Two of these washers, 4,000 a year, take the end thrust of a sea water pump's rotor, up to about 36 N at 3,500 rpm. Each sits in a recess 21.5 mm across and 3.75 deep in the end of a rubber impeller hub, against a brass insert 20 mm across and 15 long, and must stay there by itself; the whole stack runs with some end float in a bronze chamber 22.2 mm deep, whose floor has a 17.5 mm hole and two radial grooves 4 mm wide. An 11.96 mm shaft end passes through, the shaft's 15.86 mm shoulder bears on one washer, and a wire ring 13 mm outside, reaching 1.25 mm above the insert, must fit inside the other.

The washer rubs on bronze in salt water, so I choose phenolic laminate, which neither corrodes nor galls. It is turned, bored and parted from rod.

One shape serves both ends. The 13.6 mm bore clears the wire ring by 0.3 mm all round, yet leaves the shaft shoulder a seat 1.1 mm wide. The outside is 21.9 mm, 0.4 more than the recess, so the rubber grips it. A 0.3 mm chamfer on both outer edges helps it in, either way round.

Thickness comes from the float: 3.2 + 15 + 3.2 = 21.4 mm in a 22.2 mm chamber leaves 0.8 mm, so the cover cannot clamp the stack. On the floor the washer bears between 17.5 and 21.3 mm, about 100 mm² beside the grooves, so 36 N gives 0.4 MPa.

The model, in OpenSCAD:

```openscad
// Washer. A thrust washer, alike on both faces. On the cover side its bore shuts the snap ring in.

$fn = 96;

// the rubber grips them; they leave 0.8 of end float
washer_d = 21.9;
washer_bore = 13.6;
washer_t = 3.2;
washer_chamfer = 0.3;

module washer() {
    rotate_extrude()
        polygon([
            [washer_bore / 2, -washer_t],
            [washer_d / 2 - washer_chamfer, -washer_t],
            [washer_d / 2, -washer_t + washer_chamfer],
            [washer_d / 2, -washer_chamfer],
            [washer_d / 2 - washer_chamfer, 0],
            [washer_bore / 2, 0]
        ]);
}

washer();
```
